We need the central block of a walking robot's hips, 50 a year. Datum: middle of the hip axis, x left, y back, z up.

- Two hip drives, 112 mm across, seat at x = ±54 on the hip axis. Each has a 30 mm spigot, 2 high and bored 26, and eight M5 tie bolts on a 102 circle.
- The waist drive, 90 across and 68 long, stands on the z axis with its output at z = 87. It has a 26 mm spigot and six M4 on an 81 circle. A 9 mm cable comes down through its centre. On its output a yoke turns 90° each way; its flat underside lies at z = 87 and reaches 59 mm from the axis.
- Each leg's plug, 14.4 × 25 long, enters along x at z = −3 in a grommet for an 18 mm hole, with a flange 22 across and 1.5 thick. These plugs, and one of 15 × 8 × 24, must be reachable from behind.
- A plate covers the front up to z = 87, on six M3 at x = ±49 and z = 9, 33 and 55. A lid closes the back over the plugs, on four M3 at x = ±48 and z = 4 and 34.

Each hip drive reacts up to 310 N m about x. Standing on one leg adds 54 N m of sideways bending at its seat. Dry factory air.

Three drives meet here at right angles, and their seats must stay true to one another. One block milled from 7075-T6 does that without joints, and 50 a year does not pay for a casting pattern.

The block is 108 mm wide, 112 deep and 142 high, rounded below to the hip drives' radius of 56. The waist drive sinks 67 mm into a 91 mm bore, so it adds only 1 mm of height. The side walls beside it are 8.5 mm at their thinnest.

The block's top lies at z = 86, 1 mm below the waist drive's output. Were it level with the output, the yoke would rub on it with no gap as it turns, since the yoke reaches 59 mm from the axis and the bore only 45.5. The yoke's corners also pass up to 3 mm over the front plate, so that plate's designer is asked to end it at z = 86 too, 1 mm lower than the brief has it.

Under its floor, a bay 84 wide and 39 high, open at the back, takes the plugs. A 10 mm partition separates the two, and the 26 mm pilot bore lets the cable through.

At 310 N m each M5 carries 310 / (8 × 0.051) = 760 N across its axis. The threads are 9.3 deep in walls of 12. Each hip pilot is 4 deep, because the grommet's flange reaches 14 mm from the drive's axis and must lie clear below the spigot, which takes 1.5 + 2 = 3.5 mm.

The model, in CadQuery:

```python
"""Pelvis. From the hips' axis: a pitch drive on each side, the waist's yaw drive sunk into the top, a bay for the plugs behind."""

import math
import cadquery as cq


def around(d, count, start=0.0):
    return [(d / 2 * math.cos(a), d / 2 * math.sin(a)) for a in (math.radians(start + 360 * k / count) for k in range(count))]


def both(*spots):
    """The spots and their mirror images in the first coordinate."""
    return [(way * u, v) for u, v in spots for way in (1, -1)]


PITCH = {3: 0.5, 4: 0.7}
LEAD = 0.5  # lead-in chamfer of bores and spigots

# joint modules: L at the hips, N at the waist
L_D, L_PILOT = 112, 30
N_D, N_PILOT = 90, 26
N_LENGTH = sum((12, 17.5, 19.5, 5, 9.5, 4.5))  # output bearing, reducer, motor room, bulkhead, electronics bay and cover
# tie bolts, half a pitch off the x axis
L_CASE = around(102, 8, 180 / 8)
N_CASE = around(81, 6, 180 / 6)

HIP_Z = 853
PELVIS_TOP = 939
YOKE_GAP = 1  # from the block's top up to the waist drive's output, on which the yoke turns
PELVIS_HALF, PELVIS_RECESS = 54, 4
PLUG_GROMMET = 18
LEG_PLUG_Z = -3
PELVIS_BAY, PELVIS_PLATE_SCREWS, PELVIS_LID_SCREWS = (42, -30, 9, 80), both((49, 9), (49, 33), (49, 55)), both((48, 4), (48, 34))
CENTRE = [(0, 0)]


def holes(body, plane, spots, d, depth):
    """Round holes from a plane inward, against its normal."""
    return body.cut(cq.Workplane(plane).pushPoints(spots).circle(d / 2).extrude(-depth))


def tapped(body, plane, spots, size, depth):
    """Blind threads, drilled three pitches deeper."""
    body = holes(body, plane, spots, size, depth)
    return holes(body, plane, spots, round(size - PITCH[size], 1), depth + 3 * PITCH[size])


top, r = PELVIS_TOP - HIP_Z, L_D / 2
half, low, high, deep = PELVIS_BAY

pelvis = (
    cq.Workplane("YZ")
    .moveTo(-r, 0)
    .threePointArc((0, -r), (r, 0))
    .lineTo(r, top)
    .lineTo(-r, top)
    .close()
    .extrude(PELVIS_HALF, both=True)
)

sides = [cq.Plane(origin=(way * PELVIS_HALF, 0, 0), xDir=(0, 0, 1), normal=(way, 0, 0)) for way in (1, -1)]
for side in sides:
    pelvis = holes(pelvis, side, CENTRE, L_PILOT, PELVIS_RECESS)
pelvis = pelvis.faces("<X or >X").edges(cq.selectors.RadiusNthSelector(0)).chamfer(LEAD)

pelvis = holes(pelvis, cq.Plane.XY(origin=(0, 0, top)), CENTRE, N_D + 1, N_LENGTH - YOKE_GAP)
bay = (
    cq.Workplane("XZ", origin=(0, r - deep, 0))
    .center(0, (low + high) / 2)
    .rect(2 * half, high - low)
    .extrude(-deep)
    .edges("|Y")
    .fillet(9)
)
pelvis = pelvis.cut(bay)

floor = cq.Plane(origin=(0, 0, top + YOKE_GAP - N_LENGTH), xDir=(0, 1, 0), normal=(0, 0, 1))
pelvis = holes(pelvis, floor, CENTRE, N_PILOT, 12)
pelvis = tapped(pelvis, floor, N_CASE, 4, 8.5)

for side in sides:
    pelvis = holes(pelvis, side, [(LEG_PLUG_Z, 0)], PLUG_GROMMET, PELVIS_HALF - half + 6)  # way for the leg's plug
    pelvis = holes(pelvis, side, L_CASE, 5, 9.3)
    pelvis = holes(pelvis, side, L_CASE, 4.2, 10.8)

front = cq.Plane(origin=(0, -r, 0), xDir=(1, 0, 0), normal=(0, -1, 0))
back = cq.Plane(origin=(0, r, 0), xDir=(-1, 0, 0), normal=(0, 1, 0))
pelvis = tapped(pelvis, front, PELVIS_PLATE_SCREWS, 3, 7)
pelvis = tapped(pelvis, back, PELVIS_LID_SCREWS, 3, 7)

result = pelvis
```
